- Front door of a computer cabinet; carries monitor and controls. 60 a year.
- Datum: door's middle, and the level 4 above the drawer below; the cabinet's top is at z 592.
- Corner trims, 480 apart, are screwed to the door's sides with M4 at z 36, 296 and 556, 22 behind its face.
- Monitor: frame 462 x 284, 3.2 kg, centred at z 342, seen from the front.
- At z 60: isolator at x -140 (shaft 8, M4 on a 48 square), potentiometer M10 at x 0, 22 mm push buttons at x -70, 70 and 140.
- Cam locks, 19 across with two flats 16 apart, at x -224, z 82 and 510.
- The drawer's lock turns its cam up into the door at x 0, 20 to 22 behind the face.
- Foam strips on the cabinet, 33 to 40 behind the face, at z 3 to 13 and 579 to 589, must be squeezed to 5.

The door has to stay flat round a large window, so it is a pan: 1.5 mm DC01, laser-cut and folded back 35 on all four sides. The sides give the trims their screw faces, with 4.5 holes. Top and bottom are folded once more into 13 mm lips, which press the foam to 5 mm and stiffen those two edges.

The window is 440 x 262, so the monitor's frame laps it by 11 all round and closes it from behind. That leaves 20 mm of sheet at each side, which the folds right beside it support.

Button holes are 22.5 with a 3.2 notch, and the lock holes have flats 16.3 apart; both keep the fittings from turning. The isolator gets a 12 hole for its shaft and four 4.5 holes.

A slot of 70 x 6.5 in the lower fold lets the drawer's cam swing in and lock the drawer to the door.

CAD program (FreeCAD, mm):

```python
"""Upper door."""

import FreeCAD as App
import Part
from FreeCAD import Vector

X = Vector(1, 0, 0)
Y = Vector(0, 1, 0)
Z = Vector(0, 0, 1)
CLEAR = {3: 3.4, 4: 4.5, 5: 5.5, 6: 6.6, 8: 9, 10: 11, 12: 13.5}  # ISO 273 medium
SHEET = 1.5


def grid(us, vs):
    return [(u, v) for u in us for v in vs]


def corners(width, height, at=(0, 0)):
    return grid((at[0] - width / 2, at[0] + width / 2), (at[1] - height / 2, at[1] + height / 2))


CAB_H = 1600
DOOR_W, DOOR_T, DOOR_GAP = 480, 35, 4
LOWER_H, DRAWER_H = 866, 134
DRAWER_Z = LOWER_H + DOOR_GAP
UPPER_Z = DRAWER_Z + DRAWER_H + DOOR_GAP
UPPER_H = CAB_H - UPPER_Z
DOOR_LIP = 13
TRIM_SCREW_Y = 22
TRIM_SCREWS = {LOWER_H: (-380, -130, 130, 380), DRAWER_H: (-38, 38), UPPER_H: (-260, 0, 260)}  # from mid-height
WINDOW_W, WINDOW_H, WINDOW_Z = 440, 262, 1350
CONTROL_Z, CONTROL_PITCH = 1068, 70
ISOLATOR_X, KNOB_X, BUTTON_XS = -2 * CONTROL_PITCH, 0, (-CONTROL_PITCH, CONTROL_PITCH, 2 * CONTROL_PITCH)  # computer, start, stop
BUTTON_HOLE, BUTTON_NOTCH = 22.5, (3.2, 24.1)  # IEC 60947-5-1
ISOLATOR_SCREWS = corners(48, 48)
DOOR_LOCKS = [(-224, 1090), (-224, 1518)]
LOCK_D = 19
CAM_Y = 20
CAM_T = 2


def drill(points, way, d, depth):
    """A cylinder to cut at each point, along way."""
    return [Part.makeCylinder(d / 2, depth, p, way) for p in points]


def rounded(points, radii):
    """A face with square corners, each rounded to its radius."""
    bends = []
    for k, (p, r) in enumerate(zip(points, radii)):
        before = (points[k - 1] - p).normalize()
        after = (points[(k + 1) % len(points)] - p).normalize()
        centre = p + (before + after) * r
        middle = centre - (before + after).normalize() * r
        bends.append((p + before * r, middle, p + after * r))
    edges = []
    for k, (start, middle, end) in enumerate(bends):
        edges.append(Part.LineSegment(bends[k - 1][2], start).toShape())
        if radii[k]:
            edges.append(Part.Arc(start, middle, end).toShape())
    return Part.Face(Part.Wire(edges))


def inside(line, way, t):
    """The line that runs t to the left of another, seen against way."""
    normals = [way.cross(b - a).normalize() for a, b in zip(line, line[1:])]
    return [p + (m + n) * (t / (1 + m.dot(n))) for p, m, n in zip(line, [normals[0], *normals], [*normals, normals[-1]])]


def folded(line, way, t=SHEET):
    """Section of a sheet that lies left of the line, bent left at each corner with an inside radius of t."""
    bends = len(line) - 2
    radii = [0] + [2 * t] * bends + [0, 0] + [t] * bends + [0]
    return rounded(line + inside(line, way, t)[::-1], radii)


def door_pan(height, lip):
    """A pan with its face at y = 0 and its lower edge at z = 0; the trims are screwed to its sides."""
    half = DOOR_W / 2
    x, z = -half + 2 * SHEET, 2 * SHEET
    line = [(DOOR_T, height - lip), (DOOR_T, height), (0, height), (0, 0), (DOOR_T, 0), (DOOR_T, lip)]
    pan = folded([Vector(x, u, v) for u, v in line], X).extrude(X * (DOOR_W - 4 * SHEET))
    line = [(-half, DOOR_T), (-half, 0), (half, 0), (half, DOOR_T)]
    sides = folded([Vector(u, v, z) for u, v in line], Z).extrude(Z * (height - 4 * SHEET))
    pan = pan.fuse(sides).removeSplitter()
    screws = [Vector(-half, TRIM_SCREW_Y, height / 2 + s) for s in TRIM_SCREWS[height]]
    return pan.cut(drill(screws, X, CLEAR[4], DOOR_W))


def lock_holes(points):
    """Holes with two flats, which keep the locks from turning."""
    holes = []
    for x, z in points:
        hole = Part.makeCylinder(LOCK_D / 2 + 0.15, SHEET, Vector(x, 0, z), Y)
        flats = Part.makeBox(16.3, SHEET, 2 * LOCK_D, Vector(x - 16.3 / 2, 0, z - LOCK_D))
        holes.append(hole.common(flats))
    return holes


def cam_slot(z):
    """The way of the drawer's cam through a flange."""
    r, y = 6.5 / 2, CAM_Y + CAM_T / 2
    x = 70 / 2 - r
    a, b = Vector(-x, y - r, z), Vector(x, y - r, z)
    c, d = Vector(x, y + r, z), Vector(-x, y + r, z)
    slot = Part.Wire([
        Part.LineSegment(a, b).toShape(),
        Part.Arc(b, Vector(x + r, y, z), c).toShape(),
        Part.LineSegment(c, d).toShape(),
        Part.Arc(d, Vector(-x - r, y, z), a).toShape(),
    ])
    return Part.Face(slot).extrude(Z * SHEET)


door = door_pan(UPPER_H, DOOR_LIP)

u, v, w = WINDOW_W / 2, WINDOW_H / 2, WINDOW_Z - UPPER_Z
window = [Vector(-u, 0, w - v), Vector(u, 0, w - v), Vector(u, 0, w + v), Vector(-u, 0, w + v)]
door = door.cut(rounded(window, [1] * 4).extrude(Y * SHEET))

control_z = CONTROL_Z - UPPER_Z
for x in BUTTON_XS:
    button = Part.makeCylinder(BUTTON_HOLE / 2, SHEET, Vector(x, 0, control_z), Y)
    notch = Part.makeBox(BUTTON_NOTCH[0], SHEET, BUTTON_NOTCH[1] - BUTTON_HOLE / 2, Vector(x - BUTTON_NOTCH[0] / 2, 0, control_z))
    door = door.cut(button.fuse(notch))

holes = drill([Vector(KNOB_X, 0, control_z)], Y, 2 * 5.2, SHEET)
holes += drill([Vector(ISOLATOR_X, 0, control_z)], Y, 2 * 6, SHEET)
holes += drill([Vector(ISOLATOR_X + x, 0, control_z + z) for x, z in ISOLATOR_SCREWS], Y, CLEAR[4], SHEET)
holes += lock_holes([(x, z - UPPER_Z) for x, z in DOOR_LOCKS])
holes.append(cam_slot(0))

result = door.cut(holes).removeSplitter()
Part.show(result)
```
